Trays 256 mm wide enter a conveyor between two guides that stand 258 mm apart, and some arrive up to 15 mm off the centre line. One of these parts on the end of each guide leads them in. The guide is a 40 × 40 mm profile with an M8 thread in the middle of its end face. A tray of 8 kg comes at 0.38 m/s, and with another pushing from behind it can press sideways against the part's outer end with about 40 N. Cartons must not catch where part and guide meet. The hall is wiped daily; 40 a year.

A tray 15 mm off centre needs a mouth at least 30 mm wider than itself. One strip of 3 mm stainless sheet, laser-cut and bent once, gives that without a tool.

The tab lies flat on the guide's end and has an 8.4 mm hole for one M8 screw. From the bend the strip runs about 105 mm outward and falls back by some 17 mm, a slope of 10°. The pair opens to about 291 mm, which takes a tray 17 mm off centre.

The strip is 40 mm high, like the guide. A bend that peaks 0.3 mm behind the guide's face leaves the guide's end edge that far in the cartons' way, or 0.8 mm if the part sits back by the 0.5 mm of play in a common 9 mm hole, and they can catch there. So the bend's outer radius peaks 0.5 mm in front of the face, and the closer hole leaves only 0.2 mm of play. With the bend held to ±0.2 mm from the hole, it stands 0.1 to 0.9 mm proud, and cartons step down onto the guide. Between the two bends at least 256.2 mm stay free for the 256 mm tray. With 40 N at the tip, the weakest section is the tab beside its screw hole: 4.1 N m on 31.6 × 3 mm is about 90 MPa, well under the yield of 304.

CAD program (build123d, mm):

```python
"""Guide flare. Leads the trays in; its tab lies on the guide's end, at x = 0."""

from build123d import *

T3 = 3.04
BEND_R = 4  # inside radius of all bends
CLOSE = {8: 8.4}  # close clearance hole, ISO 273 fine series
RIGHT, LEFT, BACK, FRONT, UP, DOWN = (Vector(v) for v in ((1, 0, 0), (-1, 0, 0), (0, 1, 0), (0, -1, 0), (0, 0, 1), (0, 0, -1)))
BASE = (Align.CENTER, Align.CENTER, Align.MIN)
CUT = Mode.SUBTRACT


def grid(xs, ys, zs):
    """All points with these coordinates; each is a number or several."""
    xs, ys, zs = ([v] if isinstance(v, (int, float)) else v for v in (xs, ys, zs))
    return [Vector(x, y, z) for x in xs for y in ys for z in zs]


def boss(d, length, way, points, mode=Mode.ADD):
    with Locations(*[Plane(p, z_dir=way) for p in points]):
        Cylinder(d / 2, length, align=BASE, mode=mode)


def bore(d, length, way, points):
    boss(d, length, way, points, CUT)


def folded(t, *middle):
    """Section of bent sheet along its middle line."""
    line = [Vector(p) for p in middle]
    normals = [UP.cross((b - a).normalized()) for a, b in zip(line, line[1:])]
    mitres = [normals[0], *((m + n) / (1 + m.dot(n)) for m, n in zip(normals, normals[1:])), normals[-1]]
    left, right = ([p + m * side * t / 2 for p, m in zip(line, mitres)] for side in (1, -1))
    with BuildSketch() as shape:
        Polygon(*[(p.X, p.Y) for p in right + left[::-1]], align=None)
        for k, (m, n) in enumerate(zip(normals, normals[1:]), 1):
            inside, outside = (left[k], right[k]) if m.cross(n).Z > 0 else (right[k], left[k])
            fillet(shape.vertices().sort_by_distance(inside)[0], BEND_R)
            fillet(shape.vertices().sort_by_distance(outside)[0], BEND_R + t)
    return shape.sketch


with BuildPart() as p:
    # The bend peaks 0.5 in front of the guide's face, at y = 20, so that cartons step down onto it; held to 0.2 either way from the hole
    extrude(folded(T3, (T3 / 2, -16), (T3 / 2, 20), (105, 2)), 20, both=True)
    bore(CLOSE[8], T3, RIGHT, grid(0, 0, 0))

result = p.part
```
